Behind a small conveyor's drive, one part must hold the gear motor and the rear ends of two rollers. Datum is the motor's axis, x along the belt, y up.

- The motor has a 29 mm pilot and three M4 threads on a 20.5 mm radius at 90, 215 and 325°. It weighs 0.5 kg and gives up to 2.6 N m. Its 28 mm drum must come out backward with it.
- One roller's bearing, 13 mm outside and 4 mm wide, sits at (27, 2.5).
- The other roller's axle ends in an M4 screw and is set by hand anywhere from (-27, -7) to (-27, 23).
- The part is fastened to a block with M4 threads at (-9, 27.5) and (27, 27.5) and 5 mm dowels at (-1, 31) and (21, 31), which stand out 5 mm.

The beam above starts at y = 36. Belt tension is 50 N a strand; 100 are needed a year.

The roller must run parallel to the drum, so what matters is how the bearing seat, the motor's pilot and the dowel holes lie to each other. I mill the plate from 6061 flat bar and cut all of them in one set-up.

It is 6 mm thick. That takes the 4 mm bearing over a lip with a 10 mm opening, and keeps the dowels' 5 mm ends inside the plate. The dowel holes are 0.02 mm over size and slip on.

The pilot hole goes right through at 29 mm, which lets the 28 mm drum pass. The motor's screws are countersunk from the belt's side, so no head stands near the drum. At 2.6 N m each takes about 2.6 / 0.0205 / 3 = 42 N sideways. A 4.5 mm slot gives the axle its 30 mm of travel. The top edge stays 0.5 mm under the beam.

CAD program (CadQuery, mm):

```python
"""Motor plate."""

import math
import cadquery as cq

FREE = {2: 2.4, 3: 3.4, 4: 4.5, 5: 5.5, 8: 9}  # ISO 273 clearance holes
SUNK = 2.24  # ISO 10642 head over thread diameter
LEAD_IN = 0.3
PIN_SLIP = 0.02  # a dowel is pressed into one piece; the other's hole is reamed larger by this
BELT_H = 117
BELT_T = 1
BEAM = 40
BEAM_H = BELT_H - BELT_T - BEAM / 2
CHEEK_LIP = 10
B695 = (5, 13, 4)
BLOCK_PIN = 5
DRUM_H = 40
SNUB_OFF, SNUB_H = 27, 42.5
TENSION_SLOT = (33, 63)
DRIVE_T = 6
DRIVE_SCREW_H = 67.5
DRIVE_PIN_H = 71
DRIVE_SCREWS = (-9, SNUB_OFF)
DRIVE_PINS = (-1, 21)
MOTOR_PILOT = 29
MOTOR_CIRCLE = 20.5
MOTOR_ANGLES = (90, 215, 325)


def polar(r, angle):
    return r * math.cos(math.radians(angle)), r * math.sin(math.radians(angle))


MOTOR_SCREWS = [polar(MOTOR_CIRCLE, a) for a in MOTOR_ANGLES]


def drive_plate():
    """Origin on the drum's axis; the pockets face +z."""
    top = BEAM_H - BEAM / 2 - DRUM_H - 0.5
    half = [(40, -20), (40, 13), (43, 16), (43, top)]
    plate = (
        cq.Workplane("XY")
        .polyline(half + [(-x, y) for x, y in reversed(half)])
        .close()
        .extrude(DRIVE_T)
    )
    plate = plate.edges("|Z").filter(lambda e: e.Center().y > 15).fillet(2)
    plate = plate.edges("|Z").filter(lambda e: abs(e.Center().y - 13) < 0.1).fillet(6)
    plate = plate.edges("|Z and <Y").fillet(3)

    # A pocket with a lead-in, over a lip that holds the outer ring
    plate = (
        plate.faces(">Z")
        .workplane(origin=(0, 0, 0))
        .pushPoints([(SNUB_OFF, SNUB_H - DRUM_H)])
        .cboreHole(CHEEK_LIP, B695[1], B695[2])
        .faces(">Z")
        .edges(cq.selectors.RadiusNthSelector(-1))
        .chamfer(LEAD_IN)
    )

    low, high = TENSION_SLOT
    slot = (
        cq.Workplane("XY")
        .center(-SNUB_OFF, (low + high) / 2 - DRUM_H)
        .slot2D(high - low + FREE[4], FREE[4], 90)
        .extrude(DRIVE_T)
    )
    return (
        plate.cut(slot)
        .faces(">Z")
        .workplane(origin=(0, 0, 0))
        .pushPoints([(x, DRIVE_SCREW_H - DRUM_H) for x in DRIVE_SCREWS])
        .hole(FREE[4])
        .faces(">Z")
        .workplane(origin=(0, 0, 0))
        .pushPoints([(x, DRIVE_PIN_H - DRUM_H) for x in DRIVE_PINS])
        .hole(BLOCK_PIN + PIN_SLIP)
    )


result = (
    drive_plate()
    .faces(">Z")
    .workplane(origin=(0, 0, 0))
    .hole(MOTOR_PILOT)
    .faces(">Z")
    .workplane(origin=(0, 0, 0))
    .pushPoints(MOTOR_SCREWS)
    .cskHole(FREE[4], SUNK * 4, 90)
)
```
